- A UV lamp hangs under a print head and shines at the wall. Its light would harden ink in the nozzles above; this piece keeps direct light off them.
- Datum: the head's underside, at its front edge; x away from the wall, y across.
- Nozzles look at the wall from x = -2.7, above the underside, between y = -76.5 and -19.3.
- Lamp body: x = 14 to 116, y = -79 to 9. Its window faces the wall from y = -77 to 7 and begins 11 mm below the lamp's top.
- The lamp is hung by M3 screws at (26, -12) and (88, -64). Two M3 screws of the head come out at (4, -28) and (4, -76).
- Nothing may come nearer the wall than x = -4.
- The lamp takes 40 W and runs warm. 300 a year.

A flat sheet between head and lamp does the job, if it reaches far enough forward. Its edge is at x = -3, 0.3 mm beyond the nozzle faces, so no straight ray from the window can turn back onto them. Sideways it spans y = -86 to 9, past both the nozzle rows and the window. Light scattered by the wall still gets there; that has to be tested.

UV and warmth rule out most plastics, so it is 1 mm 304 stainless, laser-cut and bare. Behind the front strip the outline follows the lamp's body.

It needs no screws of its own. The two lamp screws and the two head screws pass through 3.4 mm holes and clamp it flat.

CAD program (build123d, mm):

```python
"""Lamp shield."""

from build123d import *

CUT = Mode.SUBTRACT
CLEAR = {3: 3.4, 4: 4.5, 5: 5.5, 6: 6.6, 8: 9, 12: 12.3, 16: 16.3, 20: 20.3}
NOZZLE_T = 8
NOZZLE_SPOTS = [(NOZZLE_T / 2, y) for y in (-28, -76)]
GUARD = (56, 58, 3)
LAMP_X = (14, 116)
LAMP_Y = (-79, 9)
LAMP_SCREWS = [(26, -12), (88, -64)]
SHIELD_T = 1
FACING = {"+Z": Rot(0, 0, 0), "-Z": Rot(180, 0, 0), "+Y": Rot(-90, 0, 0), "-Y": Rot(90, 0, 0), "+X": Rot(0, 90, 90), "-X": Rot(0, -90, -90)}


def point(axis, level, spot):
    return {"X": (level, *spot), "Y": (spot[0], level, spot[1]), "Z": (*spot, level)}[axis]


def seats(way, level, spots):
    return [Pos(*point(way[1], level, spot)) * FACING[way] for spot in spots]


def push(sketch, axis, span, mode=Mode.ADD):
    """Extrudes a sketch along an axis, from one level to the other."""
    low, high = sorted(span)
    plane = {"X": Plane.YZ.offset(low), "Y": Plane.XZ.offset(-high), "Z": Plane.XY.offset(low)}[axis]
    extrude(plane * sketch, amount=high - low, dir=plane.z_dir, mode=mode)


def prism(axis, corners, span, radius=0, mode=Mode.ADD):
    with BuildSketch() as s:
        Polygon(*corners, align=None)
        if radius:
            fillet(s.vertices(), radius)
    push(s.sketch, axis, span, mode)


def rods(axis, spots, d, span, mode=Mode.ADD):
    with Locations(*seats("+" + axis, sum(span) / 2, spots)):
        Cylinder(d / 2, abs(span[1] - span[0]), mode=mode)


def holes(axis, spots, d, span):
    rods(axis, spots, d, span, CUT)


with BuildPart() as p:  # keeps the lamp's light off the nozzles
    prism("Z", [(-GUARD[2], -86), (LAMP_X[0] + 2, -86), (LAMP_X[0] + 14, LAMP_Y[0]), (LAMP_X[1], LAMP_Y[0]), (LAMP_X[1], LAMP_Y[1]),
                (-GUARD[2], LAMP_Y[1])], (-SHIELD_T, 0), 2)
    holes("Z", LAMP_SCREWS + NOZZLE_SPOTS, CLEAR[3], (-SHIELD_T, 0))

result = p.part
```
